Design the bracket that braces a fan's cover disc against the motor deck, on the far side of the motor.

Datum: x from the disc's motor-side face, y from the shaft, z from the deck's top. The deck reaches y = 210, and the bracket's outer face should be at y = 200, in line with the pedestal below. The disc offers M10 threads at y = 172, z = 45 and 374. A rain cover, with its side at y = 196, is held by M8 bolts at x = 25, z = 220 and 302. The motor's nearest foot bolt, at x = 99, y = 108, must stay open to a socket.

During assembly the scroll hangs on the disc and pulls the upper M10 bolt forwards with 300 N. The shop's hoist also lifts the pedestal, without the scroll, by a 12 mm hook near the top: 750 N a side. 150 a year, outdoors.

The pull acts 374 mm above the deck, so the bracket should be deep at its foot and may be slim at the top.

It is an angle folded from 4 mm S235. A 50 mm flange lies on the disc with two 11 mm holes. The web runs back along the deck for 132 mm, where it is welded, and narrows to 49 mm above z = 172. At that waist 300 N × 202 mm gives 61 N m, about 25 MPa in the angle section. The flange ends at y = 150, well outside the motor's foot bolts.

The total height of 412 mm leaves 21 mm of metal above an upright lifting slot of 34 × 16 mm, which takes the hook. Two 9 mm holes hold the rain cover. There is also a slanted slit of 52 × 6 mm in the web.

One laser-cut blank and one bend make the part, and it is powder coated with the pedestal.

CAD program (FreeCAD, mm):

```python
"""Far upright. Here y = 0 is the web's outer face, 200 mm from the shaft; x and z are the brief's."""

import math

import FreeCAD as App
import Part
from FreeCAD import Vector

PLATE = 4
CLEAR = {4: 4.5, 6: 6.6, 8: 9, 10: 11, 12: 13.5}
PED_HALF = 200
UPRIGHT_H, UPRIGHT_W, UPRIGHT_FOOT, UPRIGHT_FLANGE = 412, 49, 132, 50
KNEE_X, KNEE_Z, WAIST_Z, LIFTING_EYE, SLIT_AT, SLIT, SLIT_ANGLE = 114, 77, 172, (34, 16), (50, 107), (52, 6), -55
UPRIGHT_BOLT_Y, UPRIGHT_BOLT_ZS = 172, (45, 374)
COVER_BOLT_X, COVER_BOLT_ZS = 25, (220, 302)


def fillet_corner(shape, x, z, radius):
    edges = [
        e for e in shape.Edges
        if all(abs(v.X - x) < 1e-6 and abs(v.Z - z) < 1e-6 for v in e.Vertexes)
    ]
    return shape.makeFillet(radius, edges)


def make_slot(x, z, length, width, angle):
    a = math.radians(angle)
    along = Vector(math.cos(a), 0, math.sin(a))
    side = Vector(-math.sin(a), 0, math.cos(a)) * (width / 2)
    tip = along * (length / 2)
    reach = along * ((length - width) / 2)
    c = Vector(x, 0, z)
    wire = Part.Wire([
        Part.LineSegment(c - reach + side, c + reach + side).toShape(),
        Part.Arc(c + reach + side, c + tip, c + reach - side).toShape(),
        Part.LineSegment(c + reach - side, c - reach - side).toShape(),
        Part.Arc(c - reach - side, c - tip, c - reach + side).toShape(),
    ])
    return Part.Face(wire).extrude(Vector(0, -PLATE, 0))


def make_far_upright():
    bend = 2 * PLATE
    outer = bend - bend * math.sqrt(0.5)
    inner = bend - (bend - PLATE) * math.sqrt(0.5)
    profile = Part.Wire([
        Part.LineSegment(Vector(UPRIGHT_FOOT, 0, 0), Vector(bend, 0, 0)).toShape(),
        Part.Arc(Vector(bend, 0, 0), Vector(outer, -outer, 0), Vector(0, -bend, 0)).toShape(),
        Part.LineSegment(Vector(0, -bend, 0), Vector(0, -UPRIGHT_FLANGE, 0)).toShape(),
        Part.LineSegment(Vector(0, -UPRIGHT_FLANGE, 0), Vector(PLATE, -UPRIGHT_FLANGE, 0)).toShape(),
        Part.LineSegment(Vector(PLATE, -UPRIGHT_FLANGE, 0), Vector(PLATE, -bend, 0)).toShape(),
        Part.Arc(Vector(PLATE, -bend, 0), Vector(inner, -inner, 0), Vector(bend, -PLATE, 0)).toShape(),
        Part.LineSegment(Vector(bend, -PLATE, 0), Vector(UPRIGHT_FOOT, -PLATE, 0)).toShape(),
        Part.LineSegment(Vector(UPRIGHT_FOOT, -PLATE, 0), Vector(UPRIGHT_FOOT, 0, 0)).toShape(),
    ])
    upright = Part.Face(profile).extrude(Vector(0, 0, UPRIGHT_H))

    points = [(0, 0), (UPRIGHT_FOOT, 0), (UPRIGHT_FOOT, KNEE_Z), (KNEE_X, KNEE_Z), (UPRIGHT_W, WAIST_Z), (UPRIGHT_W, UPRIGHT_H), (0, UPRIGHT_H), (0, 0)]
    outline = Part.Face(Part.makePolygon([Vector(x, 0, z) for x, z in points]))
    outline = outline.extrude(Vector(0, -UPRIGHT_FLANGE, 0))
    outline = fillet_corner(outline, UPRIGHT_W, UPRIGHT_H, 22)
    outline = fillet_corner(outline, UPRIGHT_FOOT, KNEE_Z, 8)

    face_holes = [
        make_slot(COVER_BOLT_X, UPRIGHT_BOLT_ZS[1], *LIFTING_EYE, 90),
        make_slot(*SLIT_AT, *SLIT, SLIT_ANGLE),
    ] + [
        Part.makeCylinder(CLEAR[8] / 2, PLATE, Vector(COVER_BOLT_X, 0, z), Vector(0, -1, 0))
        for z in COVER_BOLT_ZS
    ]
    flange_holes = [
        Part.makeCylinder(CLEAR[10] / 2, PLATE, Vector(0, UPRIGHT_BOLT_Y - PED_HALF, z), Vector(1, 0, 0))
        for z in UPRIGHT_BOLT_ZS
    ]
    return upright.common(outline).cut(face_holes + flange_holes).removeSplitter()


result = make_far_upright()
Part.show(result)
```
